This panel closes one long side of a dispenser's base while the moving bridge passes beneath it.

Measure down from the underside of the deck and along from the middle of the side:
- The deck is 8 mm thick, and its edge is 240 mm from the machine's centre line.
- Corner posts end the opening at ±248 mm. They cover a panel edge lying from 226 to 240 mm off the centre line.
- The bridge's plate runs through with its top face 53 mm down.
- The bridge's uprights travel outside, their inner faces 247 mm from the centre line.

The floor plate, 80 mm down, cannot support the panel, because the bridge's slot stays open from post to post. Loads are only knocks and wiping. Quantity: 200 a year.

With the slot below open from post to post, the panel can only hang from the deck. I make it 495 mm long and 50 mm high, which leaves 3 mm above the moving plate. A 496 mm panel would fill the space between the posts exactly, and about 0.1 mm of powder coat on each end would make it 0.2 mm too long to go in. At 495 mm, the coated panel has 0.4 mm to spare at each end, which also takes any coat on the posts.

It is milled from 8 mm 6061-T6 plate and powder coated. A 2 mm sheet would have no edge to tap. Three M3 threads, 7.5 mm deep, enter the top edge at −186, 0 and 186 mm, each 5 mm behind the outer face.

Six pockets in the back leave a 2.5 mm skin, with 5 mm ribs between them. They start 11 mm below the top edge, so the drilled holes, 8.5 mm deep, end in solid metal.

The outer face sits 1 mm inside the deck's edge, 8 mm from the passing uprights. A 3 mm bevel runs round that face.

The model, in CadQuery:

```python
"""Side panel. It hangs from the deck and leaves the bridge's slot open below it.

z = 0 is the deck's underside. y = 0 is the panel's outer face, 239 mm from the machine's centre line, and y runs inward.
"""

import cadquery as cq


def row(first, pitch, count):
    return [first + pitch * k for k in range(count)]


PITCH = {2: 0.4, 3: 0.5, 4: 0.7, 5: 0.8, 6: 1, 10: 1}
BASE_D = 556
BASE_R = 30
WALL_H = 80
CORNER_Y = BASE_D / 2 - BASE_R
PANEL_T = 8
PANEL_PLAY = 0.5  # at each end, before powder coating
PANEL_BEVEL = 3
PANEL_SCREW_IN = 5
SLOT_H = 30
SIDE_PANEL_SCREWS = row(-186, 186, 3)
PANEL_SKIN = 2.5


def tapped(body, plane, points, m, depth):
    """A blind thread, drilled two pitches deeper."""
    body = body.copyWorkplane(cq.Workplane(plane)).pushPoints(points).hole(m, depth)
    return (
        body.copyWorkplane(cq.Workplane(plane))
        .pushPoints(points)
        .hole(m - PITCH[m], depth + 2 * PITCH[m])
    )


height = WALL_H - SLOT_H
panel = (
    cq.Workplane("XY", origin=(0, 0, -height))
    .box(2 * (CORNER_Y - PANEL_PLAY), PANEL_T, height, centered=(True, False, False))
    .faces("<Y")
    .edges()
    .chamfer(PANEL_BEVEL)
)

pockets = (
    cq.Workplane("XZ", origin=(0, PANEL_SKIN, 0))
    .pushPoints([(x, -28) for x in row(-205, 82, 6)])
    .rect(77, 34)
    .extrude(-(PANEL_T - PANEL_SKIN))
    .edges("|Y")
    .fillet(6)
)
panel = panel.cut(pockets)

screw_plane = cq.Plane(origin=(0, PANEL_SCREW_IN, 0), xDir=(1, 0, 0), normal=(0, 0, 1))
result = tapped(panel, screw_plane, [(x, 0) for x in SIDE_PANEL_SCREWS], 3, 7.5)
```
